A robot arm's upper link is two parallel plates, each 5 mm thick, with their inner faces 92 mm apart; two spacers a year keep them so where no joint ties them together. They sit 150 mm from the shoulder's axis, 22 mm to either side of the link's centre line, behind holes countersunk from outside for M6 screws. If the arm swings against something, about 100 N pushes sideways at the elbow, 460 mm from the shoulder's axis, and tries to rack the plates; the arm works outdoors.

A round bar of 6061, faced at both ends to 92 mm, does the job. The two lengths must match, or the plates twist when the screws are tightened, so both are faced to the same stop.

I choose 14 mm diameter. It leaves 4 mm of metal round an M6 thread and a flat ring at each end for the plate to seat on. If the two spacers alone resisted the racking, their four ends would share 100 N at 460 mm, or 46 N m. That is 11.5 N m each, or about 44 MPa in the threaded end, and 6061-T6 yields at about 240 MPa.

The threads are 14 mm deep and drilled three pitches deeper. The middle stays solid, since drilling it out would save only a few grams.

The part in FreeCAD (millimetres):

```python
"""Upper arm spacer."""

import FreeCAD as App
import Part
from FreeCAD import Vector

Z = Vector(0, 0, 1)
PITCH = {3: 0.5, 4: 0.7, 5: 0.8, 6: 1, 8: 1.25, 12: 1, 16: 1.5}  # metric threads: coarse up to M8, fine for M12 and M16
EDGE = 0.5  # chamfer on turned edges

UPPER_IN = 46  # hub side of the shoulder reducer, NRV 050-VS
SPACER_D = 14
LENGTH = 2 * UPPER_IN


def tapped(at, along, d, thread):
    """A blind tapped hole, drilled three pitches deeper than its thread."""
    core = d - PITCH[d]
    depth = thread + 3 * PITCH[d]
    return [
        Part.makeCylinder(core / 2, depth, at, along),
        Part.makeCylinder(d / 2, thread, at, along),
        Part.makeCone(core / 2, 0, 0.3 * core, at + along * depth, along),
    ]


spacer = Part.makeCylinder(SPACER_D / 2, LENGTH)
spacer = spacer.makeChamfer(EDGE, [e for e in spacer.Edges if isinstance(e.Curve, Part.Circle)])

for tool in tapped(Vector(0, 0, 0), Z, 6, 14) + tapped(Vector(0, 0, LENGTH), -Z, 6, 14):
    spacer = spacer.cut(tool)

result = spacer.removeSplitter()
Part.show(result)
```
